- Make the fixed abutment for a track's tension spring, bridging two frame plates whose inner faces are 120 mm apart.
- Datum: the spring's axis, midway between the plates.
- M8 screws come through each plate 19 mm above and 19 mm below the axis.
- The spring, 49 mm outside and 26 mm inside, bears on the front face.
- A stop tube of 25 mm outside diameter passes through on the axis and is welded on behind. A tension rod runs inside it.
- Worst load, rearward: 6.2 kN from the spring and 3.7 kN from the tube.
- A roller of 45 mm radius turns behind; its centre is 59.5 mm behind the abutment's middle and 52 mm below the axis.
- It sits in mud. Yearly need: 300.

This is a short beam with a hole at its most heavily loaded section. I cut it from 15 mm S355 plate, 120 x 70 mm, by laser.

The load acts as two halves of 4.95 kN, each about 10 mm from the middle. Taking the ends as free, the moment is 4.95 × 50 = 247 N m. Beside the 25.3 mm hole the section modulus is (70 − 25.3) × 15² / 6 = 1,680 mm³, so the stress is 147 MPa, under half the yield.

At 70 mm high, the lower rear edge still passes the roller by almost 10 mm. Each end has two M8 threads 18 mm deep, which leave 3.5 mm of steel on either side within the thickness. The front face stays flat for the spring.

CAD program (CadQuery, mm):

```python
"""Spring seat."""

import cadquery as cq

LEFT, RIGHT = SIDES = (-1, 1)
PITCH = {3: 0.5, 4: 0.7, 5: 0.8, 6: 1, 8: 1.25, 10: 1.5, 12: 1.75, 16: 2}
CARCASS = 20
TREAD = 18
WHEEL_R = 97
AXLE_Z = WHEEL_R + CARCASS + TREAD
FRAME_GAP = 120
SEAT_Y, SEAT_T, SEAT_H, SEAT_THREAD = 660, 15, 70, 18
SPRING_GUIDE = 25
SEAT_BOLTS = [(SEAT_Y + SEAT_T / 2, AXLE_Z + k * 19) for k in SIDES]


def blind_hole(d, depth):
    """A tapped hole, with the core drill's cone three pitches below the thread."""
    core, foot = (d - PITCH[d]) / 2, -depth - 3 * PITCH[d]
    return (
        cq.Workplane("XZ")
        .polyline([(0, 0), (d / 2, 0), (d / 2, -depth), (core, -depth), (core, foot), (0, foot - 0.6 * core)])
        .close()
        .revolve(360, (0, 0, 0), (0, 1, 0))
        .val()
    )


seat = (
    cq.Workplane("XY")
    .rect(FRAME_GAP, SEAT_H)
    .circle((SPRING_GUIDE + 0.3) / 2)
    .extrude(SEAT_T)
)

bolt_hole = blind_hole(8, SEAT_THREAD)
for side in SIDES:
    end = cq.Plane(origin=(side * FRAME_GAP / 2, 0, SEAT_T / 2), xDir=(0, 1, 0), normal=(side, 0, 0))
    holes = (
        cq.Workplane(end)
        .pushPoints([(z - AXLE_Z, 0) for _, z in SEAT_BOLTS])
        .eachpoint(lambda loc: bolt_hole.moved(loc), useLocalCoordinates=True)
    )
    seat = seat.cut(holes)

result = seat
```
